- Job: turns the hub of a swinging support arm on a bomb disposal robot.
- Datum: the hub's shoulder face, Ø76; sizes run inward along the axis.
- Hub: light alloy, seat Ø70.04 mm. Two opposite keys, 6 mm wide and 20 mm long with round ends, lie from 1 to 21 mm and stand 2.5 mm proud.
- Driving pinion: 18 teeth, module 2, 20°, hardened, its axis 64 mm from the hub's. Its teeth run from 1 mm outside the datum to 21 mm inside.
- Ratio wanted: about 2.5 to 1.
- Torque: 130 N m rated, 195 N m peak, both ways, at under 5 rpm.
- Room: Ø98 mm, and 23 mm from the datum to a bush flange.
- Greased and enclosed.
- 100 a year.

The centre distance settles the teeth: 2 × 64 / 2 − 18 = 46, a ratio of 2.56. The tip diameter is then 96 mm, 1 mm clear of the case all round.

The peak puts 195 / 0.046 = 4.2 kN on a tooth. Over a 20 mm face, with a form factor of 0.4, that bends the root at about 265 MPa. The light hub can't carry such teeth, so they sit on a ring of 42CrMo4, hobbed and then hardened on the teeth.

The bore is ground to 70 mm, a 0.04 mm press on the seat. The press centres the ring, and the keys take the torque: 2.8 kN each on 14 × 2.5 mm, or 80 MPa. The two keyways are broached 2.8 mm deep, which leaves 5.7 mm of metal under the tooth roots. The teeth are cut 0.15 mm thin for backlash.

The part in CadQuery (millimetres):

```python
"""Flipper gear."""

import math
import cadquery as cq

AXLE_KEY = (6, 20, 3.5)
MODULE = 2
HUB_TEETH = 46
BACKLASH = 0.15
GEAR_BORE = 70
GEAR_FROM = 130
GEAR_TO = 150
SIDES = (-1, 1)


def polar(r, angle):
    return r * math.cos(math.radians(angle)), r * math.sin(math.radians(angle))


def teeth(plane, count, backlash=BACKLASH):
    """The outline that a 20 degree hob leaves, with a tooth on +x."""
    slope, nose = math.tan(math.radians(20)), 0.2 * MODULE
    pitch = MODULE * count / 2
    root, tip = pitch - 1.25 * MODULE, pitch + MODULE
    flank = lambda v: math.pi * MODULE / 4 + backlash / 2 + (v - pitch) * slope
    land = flank(root + nose) - nose / math.cos(math.radians(20))
    hob = [(land + polar(nose, a)[0], root + nose + polar(nose, a)[1]) for a in range(-90, -19, 10)]
    hob += [(flank(v), v) for v in (root + nose + k * MODULE / 20 for k in range(45))]

    def half_gap(r):
        passes = [(way * math.sqrt(max(r * r - v * v, 0)), u, v) for u, v in hob if v <= r + 1e-9 for way in SIDES]
        return math.degrees(max(math.atan2(x, v) - (x - u) / pitch for x, u, v in passes))

    step = 360 / count
    side = [(r, step / 2 - half_gap(r)) for r in (root + (tip - root) * f for f in (0, 0.04, 0.14, 0.3, 0.5, 0.75, 1))]
    outline = plane.moveTo(*polar(root, side[0][1] - step))
    for k in range(count):
        middle = k * step
        rising = [polar(r, middle - a) for r, a in side]
        falling = [polar(r, middle + a) for r, a in side[::-1]]
        outline = (
            outline.lineTo(*rising[0])
            .spline(rising[1:], includeCurrent=True)
            .threePointArc(polar(tip, middle), falling[0])
            .spline(falling[1:], includeCurrent=True)
        )
    return outline.close()


def keyway_top(d, key):
    return d / 2 + key[0] - key[2] + 0.3


def make_flipper_gear():
    """A steel ring with hardened teeth, pressed and keyed on the light hub. The hub's shoulder face lies at z = 150, and inward is toward -z."""
    plane = cq.Workplane("XY", origin=(0, 0, GEAR_FROM))
    width = GEAR_TO - GEAR_FROM
    bore = plane.circle(GEAR_BORE / 2).extrude(width)
    keyways = plane.rect(2 * keyway_top(GEAR_BORE, AXLE_KEY), AXLE_KEY[0]).extrude(width)
    return teeth(plane, HUB_TEETH).extrude(width).cut(bore).cut(keyways)


result = make_flipper_gear()
```
